Base of a rack switch; it carries the board, supply and fans and closes the case under a sliding cover. Datum: underside centre at the port face; x right, y rearward, z up (mm).

- Cover's inside: x ±213.5, y 1, z 42. Bond both sides at gaps under 35. Conductive foam, squeezed to 1, seals the tray's front edges and the rear wall's top to the cover.
- M2.5 front screws: z 3.6, x ±204.7/−135.2/−78.7/−5.3/60.9/134.1; z 27.6, x −5.3/60.9. Behind the upper two, the board's edge (y 2.5, z 16–19) takes the screwdriver's push. Side screws: y 100/285, z 11.5.
- Cover's tongues, 7 wide, x 0/±107, slide rearward to y 301.5 and must be held down at z 39.8.
- M4 rail screws: y 25/50/200/225/250, z 21.5.
- Clinched standoffs, shank 4.2: y 30, x −137.7/−71.5/−5.3/60.9/127.1; y 195, x −137.7/−38.4/60.9/127.1; y 68/147, x −5.3/60.9; y 112, x −137.7/−64/127.1; y 82.4/177.6, x 149.1/193.5.
- Studs: M3, y 273, x −167.2/−37.2/92.8/194; M4, (196, 62).
- Label card, 41 x 0.5, x −170, end y 115: guide it, hold it home by its 4 mm hole (y 44), stop its 50 mm travel in its 6 mm slot (y 52.5–108.5).
- Rear at y 307 admits 4 l/s; openings under 5.
- 20,000 yearly.

I fold the tray from 1.2 mm galvanised steel. At 80 a day a turret can punch it and form its bosses, lances and collars in the flat, before the brake.

Seven of the nine front screws sit only 3.6 above the underside. A tapped collar there reaches down to 1.75, inside the 2.2 mm bend zone, so each ear stands on a leg beside its screw. The collars give 2.2 mm of thread.

The sides stand 0.4 inside the cover for an easy slide. Raised seats under the side and rail nuts fill that gap, and dimples 0.45 high, every 20 mm, press on the cover for bonding.

The rear wall has 837 hexagons, 2.7 across flats with webs of 1.3. That is about 5,300 mm², so 4 l/s enters at under 1 m/s. Its 12 mm top flange holds the cover's tongues. The wall's top edge runs on unbroken behind them: a notch 8 wide for the tongue at x 0 would be 3 over the limit on openings, and the tongue ends 4.3 short of the wall without it.

Four lanced guides hold the card down with 0.3 free. A dimple holds it home, an upright tab stops it going in, and a ramped barb stops it coming out.

CAD program (CadQuery, mm):

```python
"""Tray."""

import cadquery as cq
from math import cos, radians, sin, sqrt, tan

WIDTH, DEPTH, HEIGHT = 429, 307, 43
COVER_T = 1
TRAY_T = 1.2
TRAY_R = 1
GAP, RELIEF = 0.2, 1.5  # between flanges at a corner; beside a bend
TRAY_PLAY = 0.4
FOAM_SQUEEZED = 1
TRAY_W, TRAY_H, TRAY_FRONT = WIDTH - 2 * (COVER_T + TRAY_PLAY), HEIGHT - COVER_T - FOAM_SQUEEZED, COVER_T + FOAM_SQUEEZED
REAR_W, REAR_FLANGE = TRAY_W - 2 * (TRAY_T + GAP), 12
TRAY_BEND = TRAY_R + TRAY_T
BLOCK_PITCH = 66.2
BLOCK_MID = 27.8
BLOCK_X = [BLOCK_MID + i * BLOCK_PITCH for i in (-1, 0, 1)]
INLET_X = 171.3
SCREW_Z = 3.6
SCREW_HIGH_Z = 27.6
SCREW_D = 2.5
POST_X = (BLOCK_MID - BLOCK_PITCH / 2, BLOCK_MID + BLOCK_PITCH / 2)
LOW_SCREW_X = (-204.7, -135.2, -78.7, *POST_X, 134.1, 204.7)
FRONT_SCREWS = [(x, SCREW_Z) for x in LOW_SCREW_X] + [(x, SCREW_HIGH_Z) for x in POST_X]
VENT_AF = 2.7
VENT_COL = 3.5
VENT_LEVEL = 2
JACK_FIELD = -126.8
GRILLE_X, GRILLE_Z, GRILLE_ROWS, GRILLE_COUNT = -196, 5.6, 16, 51
GRILLE_LOW_ROWS, GRILLE_LOW_COUNT = 3, 7  # these run on below a part of the rear wall left blank for a label
GRILLE = [(GRILLE_X + (2 * i + row % 2) * VENT_COL, GRILLE_Z + row * VENT_LEVEL) for row in range(GRILLE_ROWS)
          for i in range(GRILLE_COUNT + (GRILLE_LOW_COUNT if row < GRILLE_LOW_ROWS else 0))]
EAR_RIM, EAR_ARM_Z, EAR_COLLAR_H, EAR_ROOT = 2.7, 5, 1, COVER_T + TRAY_BEND + TRAY_T / 2
EAR_LEG_IN, EAR_LEG_OUT, CARD_LEG_OUT = EAR_RIM + TRAY_T, 6.9, 11.5  # from the screw; two legs run on toward the notch in the cover through which the card slides
EARS = [(x, side, CARD_LEG_OUT if x < JACK_FIELD else EAR_LEG_OUT, (SCREW_HIGH_Z if x in POST_X else SCREW_Z) + EAR_RIM)
        for x, side in zip(LOW_SCREW_X, (1, -1, 1, -1, 1, -1, -1))]  # screw, side and reach of the leg, top
RAIL_Z = 21.5
RAIL_Y = (25, 50, 200, 225, 250)
RAIL_D = 4
RAIL_SCREWS, SIDE_SCREWS = [(y, RAIL_Z) for y in RAIL_Y], [(100, 11.5), (285, 11.5)]
SEAT_D, DIMPLE_D, DIMPLE_PRESS = 10, 2, 0.05  # seats for the nuts fill the tray's play; dimples press on the cover's bare inside
SIDE_DIMPLES = [(y, 35) for y in range(12, 300, 20)]
CLINCH = {SCREW_D: (4.2, 6.3, 1.5), RAIL_D: (5.4, 7.9, 2)}  # self-clinching nuts: shank, body, height
GRILLE_TOP = 38.3  # the rear wall's vented sheet ends here, just under the bend of its top flange
CARD_X = -170
CARD_END = 115
GUIDE_Y, GUIDE_W, GUIDE_L, GUIDE_H, GUIDE_ROOT = (14, 44), 7, 7, 2, 22.9  # lanced guides
BARB_Y, BARB_W, BARB_L, BARB_RISE = 56, 4, 5, 10  # stops the card coming out
STOP_Y = CARD_END + TRAY_T / 2 + 0.1
DETENTS = [(0, GUIDE_Y[1])]
DETENT_H = 0.7
FAN_PITCH_X = 130
FAN_Y = 262
FAN_X = [BLOCK_MID + i * FAN_PITCH_X for i in (-1, 0, 1)]
BAY_X = [x - FAN_PITCH_X / 2 for x in FAN_X]
BAY_W = 80
FOOT_HOLE_Y = 11
FEET = [(x, BAY_W) for x in BAY_X] + [(194, 26)]
PSU_AT = (INLET_X, 130)
PSU_HOLES = (44.45, 95.25)
PSU_POSTS = [(i * PSU_HOLES[0] / 2, k * PSU_HOLES[1] / 2) for i in (-1, 1) for k in (-1, 1)]
EARTH_AT = (196, 62)
STANDOFF_HOLE = 4.2
POST_COLUMNS = [POST_X[0] + i * BLOCK_PITCH for i in range(-2, 3)]
BOARD_SCREWS = [(x, 30) for x in POST_COLUMNS] + [(x, 195) for x in (POST_COLUMNS[0], BLOCK_X[0], *POST_COLUMNS[3:])]
LID_POSTS = [(x, y) for x in POST_X for y in (68, 147)] + [(x, 112) for x in (POST_COLUMNS[0], -64, POST_COLUMNS[4])]  # keep the lid off sinks and supply
BOARD_POSTS = BOARD_SCREWS + LID_POSTS


def bent(section, path, t, r):
    """The section of sheet t thick, bent to the inside radius r along a middle line."""
    points = [cq.Vector(*p) for p in path]
    ways = [(b - a).normalized() for a, b in zip(points, points[1:])]
    stations = [(points[0], ways[0])]  # ends of the straight stretches, with their direction
    for p, a, b in zip(points[1:], ways, ways[1:]):
        reach = (r + t / 2) * tan(a.getAngle(b) / 2)
        stations += [(p - a * reach, a), (p + b * reach, b)]
    stations.append((points[-1], ways[-1]))
    left = [(p.x - w.y * t / 2, p.y + w.x * t / 2) for p, w in stations]
    right = [(p.x + w.y * t / 2, p.y - w.x * t / 2) for p, w in reversed(stations)]

    section = section.moveTo(*left[0])
    for side in (left, right):
        if side is right:
            section = section.lineTo(*side[0])
        for i in range(1, len(side) - 1, 2):
            section = section.lineTo(*side[i]).tangentArcPoint(side[i + 1], relative=False)
        section = section.lineTo(*side[-1])
    return section.close()


def placed(shape, places):
    return cq.Workplane().newObject([shape.moved(place) for place in places])


def emboss(body, places, top, height):
    """Raises a round boss out of the tray's sheet, which lies under z = 0."""
    boss = cq.Solid.makeCone(top / 2 + height, top / 2, height)
    hollow = boss.moved(cq.Location((0, 0, -TRAY_T)))
    return body.union(placed(boss, places)).cut(placed(hollow, places))


def on_sides(width, places):
    """Places (y, z) on both sides of the case, with z looking outward."""
    return [cq.Location((s * width / 2, y, z), (0, 1, 0), s * 90) for s in (1, -1) for y, z in places]


SUPPLY_POSTS = [(PSU_AT[0] + x, PSU_AT[1] + y) for x, y in PSU_POSTS]
WALL_STUDS = [(x, FAN_Y + FOOT_HOLE_Y) for x, _ in FEET]
FLOOR_HOLES = [(STANDOFF_HOLE, BOARD_POSTS + SUPPLY_POSTS), (3, WALL_STUDS), (4, [EARTH_AT])]

half, mid, corner = (TRAY_W - TRAY_T) / 2, TRAY_T / 2, TRAY_BEND + TRAY_T / 2

# floor and sides
tray = bent(
    cq.Workplane("XZ", origin=(0, DEPTH, 0)),
    [(-half, TRAY_H), (-half, mid), (half, mid), (half, TRAY_H)], TRAY_T, TRAY_R,
).extrude(DEPTH - TRAY_FRONT)
tray = tray.cut(cq.Workplane(origin=(0, DEPTH, 0)).box(TRAY_W, 2 * corner, 2 * corner))

# the rear wall's lower bend
tray = tray.union(
    bent(cq.Workplane("YZ"), [(DEPTH - corner, mid), (DEPTH - mid, mid), (DEPTH - mid, corner)], TRAY_T, TRAY_R)
    .extrude(TRAY_W / 2 - corner, both=True)
)

for x, side, reach, top in EARS:
    relief = cq.Workplane(origin=(x + side * (reach + RELIEF - EAR_LEG_IN) / 2, 0, 0)).box(
        reach + RELIEF + EAR_LEG_IN, EAR_ROOT, TRAY_T, centered=(True, False, False))
    leg = bent(
        cq.Workplane("YZ", origin=(x + side * EAR_LEG_IN, 0, 0)),
        [(EAR_ROOT, mid), (COVER_T + mid, mid), (COVER_T + mid, EAR_ARM_Z)], TRAY_T, TRAY_R,
    ).extrude(side * (reach - EAR_LEG_IN))
    ear = cq.Workplane(origin=(x, COVER_T, SCREW_Z - EAR_RIM)).box(
        2 * EAR_RIM, TRAY_T, top - SCREW_Z + EAR_RIM, centered=(True, False, False))
    arm = cq.Workplane(origin=(x + side * reach / 2, COVER_T, TRAY_BEND)).box(
        reach, TRAY_T, EAR_ARM_Z - TRAY_BEND, centered=(True, False, False))
    tray = tray.cut(relief).union(leg).union(ear.union(arm))

# extruded and tapped holes in the ears
screws = cq.Workplane("XZ", origin=(0, COVER_T, 0)).pushPoints(FRONT_SCREWS)
tray = tray.union(screws.circle((SCREW_D + TRAY_T) / 2).extrude(-(TRAY_T + EAR_COLLAR_H)))
screws = cq.Workplane("XZ", origin=(0, COVER_T, 0)).pushPoints(FRONT_SCREWS)
tray = tray.cut(screws.circle(SCREW_D / 2).extrude(-(TRAY_T + EAR_COLLAR_H)))

for d, places in ((RAIL_D, RAIL_SCREWS), (SCREW_D, SIDE_SCREWS)):  # seats for clinch nuts
    seats = on_sides(TRAY_W, places)
    shank = cq.Solid.makeCylinder(CLINCH[d][0] / 2, 2 * TRAY_T, cq.Vector(0, 0, -TRAY_T))
    tray = emboss(tray, seats, SEAT_D, TRAY_PLAY).cut(placed(shank, seats))
tray = emboss(tray, on_sides(TRAY_W, SIDE_DIMPLES), DIMPLE_D, TRAY_PLAY + DIMPLE_PRESS)
tray = emboss(tray, [cq.Location((CARD_X + x, y, TRAY_T)) for x, y in DETENTS], DIMPLE_D, DETENT_H)

step = [(-TRAY_T, mid), (0, mid), (GUIDE_H, mid + GUIDE_H), (GUIDE_L - GUIDE_H * (sqrt(2) - 1), mid + GUIDE_H)]
ramp = [(-TRAY_T, mid), (0, mid), (BARB_L * cos(radians(BARB_RISE)), mid + BARB_L * sin(radians(BARB_RISE)))]
upright = [(-TRAY_T, mid), (0, mid), (0, mid + BARB_L)]
lances = [((CARD_X - side * GUIDE_ROOT, y, 0), (side, 0, 0), GUIDE_W, GUIDE_L, step) for side in (1, -1) for y in GUIDE_Y]
lances += [((CARD_X, y, 0), (0, 1, 0), BARB_W, BARB_L, path) for y, path in ((BARB_Y - BARB_L / 2, ramp), (STOP_Y, upright))]
for root, way, w, length, path in lances:
    across = cq.Plane(root, way, cq.Vector(*way).cross(cq.Vector(0, 0, 1)).toTuple())
    tray = tray.cut(cq.Workplane(across).rect(length, TRAY_T, centered=False).extrude(w / 2, both=True))
    tray = tray.union(bent(cq.Workplane(across), path, TRAY_T, GAP).extrude(w / 2, both=True))

for d, places in FLOOR_HOLES:
    tray = tray.cut(cq.Workplane("XY").pushPoints(places).circle(d / 2).extrude(TRAY_T))

# top flange of the rear wall
tray = tray.union(
    bent(cq.Workplane("YZ"),
         [(DEPTH - mid, GRILLE_TOP), (DEPTH - mid, TRAY_H - mid), (DEPTH - REAR_FLANGE, TRAY_H - mid)], TRAY_T, TRAY_R)
    .extrude(REAR_W / 2, both=True)
)

grille = (
    cq.Workplane("XZ", origin=(0, DEPTH, 0))
    .moveTo(0, (corner + GRILLE_TOP) / 2)
    .rect(REAR_W, GRILLE_TOP - corner)
    .pushPoints(GRILLE)
    .polygon(6, 2 * VENT_AF / sqrt(3))
    .extrude(TRAY_T, clean=False)
)
tray = tray.union(grille, clean=False)

result = tray
```
